In a robot's wrist, this shaft joins two mitre gears, and a thinner shaft, 8 mm across, spins freely inside it. Distances run along the axis from the first gear's apex; the second apex is at 87 mm. The gears have 17 mm bores and 2 × 2 × 6 keys, and their hubs end at 29.5 and 57.5. Behind each lie a 0.5 mm shim and a bearing, 17 × 26 × 5, at 30 to 35 and 52 to 57; these carry your part. Two bearings, 6 × 13 × 5, at 16.5 to 21.5 and 65.5 to 70.5, carry the inner shaft from yours and need 0.1 mm end play in all. Worst torque is 0.8 N m, at up to 3,400 rpm, in gear grease. 300 a year.

Bearings inside and outside fix most diameters; what remains is the wall between them. I turn the part from drawn C45 tube and grind the seats.

It runs from 16.5 to 70.5, 54 mm long, so the inner bearings lie flush with its ends. Their seats are 13.02 mm across and 5.05 mm deep, which gives the 0.1 mm end play. Between them the bore is 10 mm, 1 mm clear of the inner shaft all round. The outer bearings press on 17.005 mm journals against a 19 mm body; the gears slide onto 16.98 mm.

The keyseats are centred at 25.5 and 61.5, behind the inner bearings' seats, where the wall is thick: 2.3 mm stay under a key sunk 1.2 mm. Torque is no issue. Counted as a tube of only 14.6 × 10 mm at the keyseats, it sees about 1.7 MPa from 0.8 N m.

CAD program (build123d, mm):

```python
"""Cross tube."""

import math
from typing import NamedTuple
from build123d import *

FRONT = ((0, 1, 0), (1, 0, 0))


def facing(way, x=0, y=0, z=0):
    return Plane((x, y, z), *way)


def corners(x0, x1, y0, y1, *radius):
    return [(x0, y0, *radius), (x1, y0, *radius), (x1, y1, *radius), (x0, y1, *radius)]


class Mitre(NamedTuple):
    """Straight mitre gear; lengths are taken from the apex of its pitch cone. Its shim ends at back, on a bearing's inner ring."""
    teeth: int
    bore: float
    shaft_end: float
    hub: float
    back: float

    @property
    def key_at(self):
        return self.back - SHIM - 1 - SHAFT_KEY[1] / 2


KNUCKLE_OFFSET = 87
SLIP = 0.02
LIGHT_PRESS = 0.005  # goes on the journal of a thin bearing (j5), whose other ring has a slip fit, so that it keeps its play
BEARING_686 = (6, 13, 5)
BEARING_6803 = (17, 26, 5)
SHAFT_KEY = (2, 6)
KEY_SUNK = 1.2
SHIM = 0.5
END_PLAY = 0.1
SMALL = Mitre(12, 6, 7.5, 13, 16.5)
MIDDLE = Mitre(20, 17, SMALL.back, 24, 30)
SHORT_TUBE = (10, 19)


def outline(points, plane=Plane.XY):
    """A face through (x, y) or (x, y, corner radius)."""
    stops = []
    for before, here, after in zip(points[-1:] + points[:-1], points, points[1:] + points[:1]):
        corner = Vector(*here[:2])
        if len(here) < 3:
            stops.append([corner])
            continue
        back, on = (Vector(*before[:2]) - corner).normalized(), (Vector(*after[:2]) - corner).normalized()
        half = math.radians(back.get_angle(on)) / 2
        run = here[2] / math.tan(half)
        stops.append([corner + back * run, corner + (back + on).normalized() * here[2] * (1 / math.sin(half) - 1), corner + on * run])
    edges = []
    for stop, following in zip(stops, stops[1:] + stops[:1]):
        edges += [Edge.make_three_point_arc(*stop)] if len(stop) > 1 else []
        edges += [Edge.make_line(stop[-1], following[0])] if (stop[-1] - following[0]).length > 1e-6 else []
    return Face(Wire(edges)).moved(plane.location)


def turned(profile, plane=Plane.XY):
    """A body of revolution about the plane's z, from (radius, z) or (radius, z, corner radius)."""
    return Solid.revolve(outline(profile, Plane.XZ), 360, Axis.Z).moved(plane.location)


def prism(points, plane, z0, z1):
    return Solid.extrude(outline(points, plane.offset(z0)), plane.z_dir * (z1 - z0))


def take(*solids):
    add(list(solids), mode=Mode.SUBTRACT)


def chamfered(points):
    """A turned profile from (radius, z) or (radius, z, chamfer)."""
    out = []
    for before, here, after in zip(points[-1:] + points[:-1], points, points[1:] + points[:1]):
        corner = Vector(*here[:2])
        out += [tuple(corner + (Vector(*other[:2]) - corner).normalized() * here[2])[:2] for other in (before, after)] if len(here) > 2 else [here]
    return out


class Shaft(NamedTuple):
    """A turned profile, (diameter of the seat, z of the middle) for each key, and (diameter, from, to) for each track that is ground into it."""
    profile: list
    keys: list
    tracks: tuple = ()


def key_plane(d, z):
    """The floor of a keyseat."""
    return facing(FRONT, d / 2 - KEY_SUNK, 0, z)


def key_outline(play=0):
    wide, long = ((size - play) / 2 for size in SHAFT_KEY)
    return corners(-wide, wide, -long, long, wide)


def cut_keyseats(design):
    take(*(prism(key_outline(), key_plane(*key), 0, SHAFT_KEY[0]) for key in design.keys))


def journal(bearing, end, shoulder):
    """From a shaft's end to a shoulder: the seat of a hub, then that of a bearing."""
    way = math.copysign(1, shoulder - end)
    seat, fit, start = (bearing[0] - SLIP) / 2, (bearing[0] + LIGHT_PRESS) / 2, shoulder - way * bearing[2]
    return [(seat, end, 0.3), (seat, start - way * 0.5), (fit, start), (fit, shoulder)]


def between(body, rear, front):
    """Two journals and the body that joins their shoulders."""
    return [*rear, (body / 2, rear[-1][1]), (body / 2, front[-1][1]), *reversed(front)]


def seated_bore(bore, bearing, ends, floors):
    """A tube's inside from the second end to the first, with a bearing's seat in each."""
    seat = (bearing[1] + SLIP) / 2
    return [(seat, ends[1], 0.3), (seat, floors[1]), (bore / 2, floors[1]), (bore / 2, floors[0]), (seat, floors[0]), (seat, ends[0], 0.3)]


def geared(gear, bearing, apex, way):
    """The journal of a gear whose apex lies at that z; the shaft runs from it along way."""
    return journal(bearing, apex + way * gear.shaft_end, apex + way * (gear.back + bearing[2]))


def tube_shaft(tube, rear, front, bearing, plays, keys):
    ends = rear[0][1], front[0][1]
    floors = ends[0] + bearing[2] + plays[0], ends[1] - bearing[2] - plays[1]
    return Shaft(chamfered(between(tube[1], rear, front) + seated_bore(tube[0], bearing, ends, floors)), keys)


CROSS_TUBE = tube_shaft(SHORT_TUBE, geared(MIDDLE, BEARING_6803, 0, 1), geared(MIDDLE, BEARING_6803, KNUCKLE_OFFSET, -1), BEARING_686, (END_PLAY / 2,) * 2,
                        [(MIDDLE.bore, MIDDLE.key_at), (MIDDLE.bore, KNUCKLE_OFFSET - MIDDLE.key_at)])


def ring(bore, outside, z0, z1):
    return turned(corners(bore / 2, outside / 2, z0, z1))


design = CROSS_TUBE

with BuildPart() as part:
    add(turned(design.profile))
    for d, z0, z1 in design.tracks:
        take(ring(d, d + 2, z0, z1))
    cut_keyseats(design)

result = part.part
```
